Two power supplies lie side by side in the back of a server, between its floor and a deck. Something must keep them apart and hold the left one's latch.

- Supplies: 265 mm long, 40 mm high, with facing sides 1.5 mm apart.
- Floor and deck are 1 mm steel sheets, 40.5 mm apart. Both may be slotted. The deck is lowered on last and screwed down.
- Latch on the left supply: a hook 10 mm tall, standing 1.1 mm out of its side, centred 20 mm above the floor. Its catching face is 8 mm in front of the server's rear face.
- A tug on the mains cord can pull the supply with 100 N.
- Supplies slide in and out from the rear while the server runs.
- 3,000 a year.

With 1.5 mm between the supplies, a flat 1.0 mm sheet leaves 0.25 mm of play on each side. There is no room for a bend or a screw head, so the wall has neither. It is a plain laser-cut blank of galvanised steel.

Two tabs 12 mm wide on the top edge and two on the bottom stand in slots in deck and floor. Once the deck is screwed down, the wall can't leave.

The latch springs into a 10 × 12 mm window, which gives the 10 mm hook 1 mm above and below and 0.6 mm of play behind its catching face. The hook reaches 0.85 mm into the sheet and stays clear of the other supply.

Behind the window 5.9 mm of sheet remains. As a 12 mm beam under 100 N it sees 100 × 12 / 8 / 5.8 = 26 MPa.

The part in OpenSCAD (millimetres):

```openscad
// Bay wall.
//
// X = 0 lies midway between the supplies. Y runs back from the floor's front edge; the server's rear face is at BACK. Z runs up from the floor's underside.

$fn = 96;

T = 1;
DEPTH = 800;
BACK = DEPTH - T;
PSU = [73.5, 265, 40];
PSU_CATCH = -8;
DECK_Z = 41.5;
DECK_Y = [285, 797.5];
PSU_FACE = BACK - PSU[1];
DIVIDER_TABS = [580, 750];

LATCH_WINDOW = [BACK + PSU_CATCH - 4.4, T + PSU[2] / 2];

module wall_profile() {
    difference() {
        union() {
            translate([PSU_FACE + 5, T])
                square([DECK_Y[1] - PSU_FACE - 5, DECK_Z - T]);
            for (y = DIVIDER_TABS)
                translate([y, (DECK_Z + T) / 2])
                    square([12, DECK_Z + T], center = true);
        }
        translate(LATCH_WINDOW)
            square([10, 12], center = true);
    }
}

module wall() {
    rotate([90, 0, 90])
        linear_extrude(height = T, center = true)
            wall_profile();
}

wall();
```
